On top of a drone's motor, this part takes a propeller by a push and a twist, and drives it clockwise seen from above. Heights count from the motor cap's face.

- The cap has M2 threads 7.8 mm each side of the axis, and six 3.5 mm vents on a 7.2 mm radius that must breathe.
- A spring, 6.2 mm outside, stands on the cap and lifts the hub with 4.7 N.
- The motor's 4 mm shaft stands up through the spring to 9.8 and centres the hub.
- The locked hub has an 11.4 mm barrel and two lugs, at right angles to the screws: 35 degrees wide, out to radius 7.4, from 3.8 to 5.1 high.
- Its arms' undersides lie at 7.2. Rivet ends, 3 mm across at radius 9.5, hang to 6.9.
- The other hand's hub, with lugs to radius 8.2, must be refused.
- 6.5 N lift, 0.115 N m, 9,000 rpm; 40,000 a year.

Two hooks do the work. Each has a closed end that pushes its lug round, with about 9 N, and a roof at 5.1 mm that takes the lift. At the mouth a lip hangs 0.6 mm lower, so the spring holds the lug behind it; a small ramp leads the lug under. To come off, the hub must be pressed down first.

A fence at radius 7.7 passes lugs of 7.4 and stops those of 8.2. It ends at 5.3 mm, under the rivets even with the hub pressed down by 0.9.

The disc stands 0.9 mm off the cap on a central boss and two feet, so air reaches the vents. Below the hooks the disc is cut through: the mould forms their undersides from there and needs no slides. The bore grips the spring's last coil over 0.8 mm and is wider above. Glass-filled nylon is stiff and tough enough for the thin hooks.

CAD program (CadQuery, mm):

```python
"""Propeller seat CW. The motor cap's face lies at z = 16.5."""

import math
import cadquery as cq

CAP_TOP = 16.5
PROP_SEAT_D, PROP_SEAT_LOW, PROP_SEAT_TOP, PROP_SEAT_SCREW, PROP_SEAT_SUNK = 20, 17.4, 19.3, 7.8, 0.5
LUG_Z = (20.3, 21.6)
LUG_W = 3.6
HOOK_LIP = 0.6
HOOK_TOP = 22.8
FENCE_TOP, LIP_RAMP = 21.8, 0.4  # the hub goes down 0.9, its lugs 0.3 under the lips, and its rivets stay 0.7 over the fence
HUB_BARREL, LUG_R, HUB_PLAY = {"CCW": 9, "CW": 11.4}, {"CCW": 8.2, "CW": 7.4}, 0.3
HUB_D = 9
PROP_SPRING = dict(wire=0.5, outer=6.2, active_coils=3, free_length=9.8)


def slope(degrees):
    return math.tan(math.radians(degrees))


def peg(d, z0, z1, spots=((0, 0),)):
    """Upright pins, d across, from z0 to z1."""
    return cq.Workplane("XY", origin=(0, 0, z0)).pushPoints(spots).circle(d / 2).extrude(z1 - z0)


def sector(r, z, angles):
    """A piece of a ring between radii, heights and angles."""
    return (
        cq.Workplane("XZ")
        .moveTo(r[0], z[0])
        .rect(r[1] - r[0], z[1] - z[0], centered=False)
        .revolve(angles[1] - angles[0], (0, 0), (0, 1))
        .rotate((0, 0, 0), (0, 0, 1), angles[0])
    )


LUG_HALF_ANGLE = math.degrees(math.asin(LUG_W / 2 / 6))
HOOK_MOUTH = 10  # degrees by which a hook reaches past its lug


def hook_windows(hand):
    reach = (HUB_BARREL[hand] / 2 + HUB_PLAY - 0.1, LUG_R[hand] + HUB_PLAY)
    return [sector(reach, (CAP_TOP - 1, LUG_Z[1]), (a - LUG_HALF_ANGLE - 0.5, a + LUG_HALF_ANGLE + HOOK_MOUTH + 1.2)) for a in (90, 270)]


def propeller_seat(hand):
    """Two hooks take the hub's lugs: the closed end drives them, and a lip keeps them in. It stands on feet, clear of the cap's vents."""
    inner, fence, outer = HUB_BARREL[hand] / 2 + HUB_PLAY, LUG_R[hand] + HUB_PLAY, PROP_SEAT_D / 2 - 0.2
    feet = [(PROP_SEAT_SCREW, 0), (-PROP_SEAT_SCREW, 0)]

    tall = PROP_SEAT_TOP - PROP_SEAT_LOW
    disc = cq.Solid.makeCone(PROP_SEAT_D / 2, PROP_SEAT_D / 2 - tall * slope(2), tall, cq.Vector(0, 0, PROP_SEAT_LOW))
    seat = (
        cq.Workplane(obj=disc)
        .union(peg(HUB_D - 0.2, CAP_TOP, PROP_SEAT_LOW))
        .union(peg(4, CAP_TOP, PROP_SEAT_LOW, feet))
    )

    for a in (90, 270):
        seat = seat.union(sector((inner, outer), (PROP_SEAT_TOP, HOOK_TOP), (a - LUG_HALF_ANGLE - 13, a + LUG_HALF_ANGLE + HOOK_MOUTH)))
        if fence < max(LUG_R.values()):  # refuses the other hand's longer lugs
            seat = seat.union(sector((fence, outer), (PROP_SEAT_TOP, FENCE_TOP), (a - 72, a + 72)))
    for window in hook_windows(hand):
        seat = seat.cut(window)

    for a in (90, 270):
        low, mouth = LUG_Z[1] - HOOK_LIP, a + LUG_HALF_ANGLE + HOOK_MOUTH
        ramp = (
            cq.Workplane("YZ")
            .polyline([(-LIP_RAMP, low), (0, low), (0, low + LIP_RAMP)])
            .close()
            .extrude(fence)
            .rotate((0, 0, 0), (0, 0, 1), mouth)
        )  # leads a lug under the lip
        seat = seat.union(sector((inner, fence + 0.1), (low, LUG_Z[1]), (a + LUG_HALF_ANGLE + 1, mouth)).cut(ramp))

    # grips the spring's end coil
    seat = seat.cut(peg(PROP_SPRING["outer"] - 0.05, CAP_TOP, HOOK_TOP)).cut(peg(PROP_SPRING["outer"] + 0.4, CAP_TOP + 0.8, HOOK_TOP))

    pocket = (
        cq.Workplane("XY", origin=(PROP_SEAT_SCREW - 2.05, 0, PROP_SEAT_TOP - PROP_SEAT_SUNK))
        .box(PROP_SEAT_D - PROP_SEAT_SCREW + 2.05, 2 * 2.05, PROP_SEAT_SUNK, centered=(False, True, False))
        .edges("|Z")
        .fillet(2)
    )
    seat = seat.cut(pocket).cut(pocket.mirror("YZ"))
    return seat.cut(peg(2.2, CAP_TOP, HOOK_TOP, feet))


result = propeller_seat("CW").mirror("YZ")
```
